The base of our robot arm has a service opening in its flat side wall, and it needs a lid. Through it a fitter reaches a drive belt and changes two backup cells, so it comes off every few years and has to go back on without fuss.

Taking the centre of the opening as datum: the hole is 53 mm wide and 59 mm high with corners of about 12 mm radius. Four M3 threads go right through the 8 mm wall at ±29 mm across and ±32 mm up. The wall is flat for at least 41 mm to either side of the centre and 41 mm above and below it, corners included. The lid carries no load beyond a knock or a leaning hand. The arm works indoors at IP40 and is painted white. We need 1,500 a year.

This only has to close a hole in a flat wall, so a flat plate does it. It is laser cut from 1.5 mm DC01 sheet, which needs no tool of its own at 1,500 a year, then tumbled and painted white like the base.

The plate is 72 x 78 mm. That overlaps the opening by just over 9 mm all round and stays inside the 41 mm of flat wall. The corners have a 9 mm radius, so nothing sharp meets a hand.

Four 3.4 mm holes match the threads at ±29 and ±32 mm. Their centres lie 7 mm from the edges, which leaves 5.3 mm of metal toward the sides and 4.5 mm toward the rounded corner. An M3 x 8 screw then has 6.5 mm of thread in the wall. The pattern is symmetrical, so the lid fits either way up.

The model, in OpenSCAD:

```openscad
// Side cover.

$fn = 96;

CLEAR_M3 = 3.4;  // ISO 273, medium
SIDE_COVER_T = 1.5;
SIDE_COVER_SIZE = [72, 78];
SIDE_COVER_CORNER = 9;
SIDE_COVER_SCREWS = [for (x = [-29, 29], z = [-32, 32]) [x, z]];

module outline(size, r) {
    offset(r = r)
        square([size.x - 2 * r, size.y - 2 * r], center = true);
}

linear_extrude(height = SIDE_COVER_T)
    difference() {
        outline(SIDE_COVER_SIZE, SIDE_COVER_CORNER);
        for (at = SIDE_COVER_SCREWS)
            translate(at)
                circle(d = CLEAR_M3);
    }
```
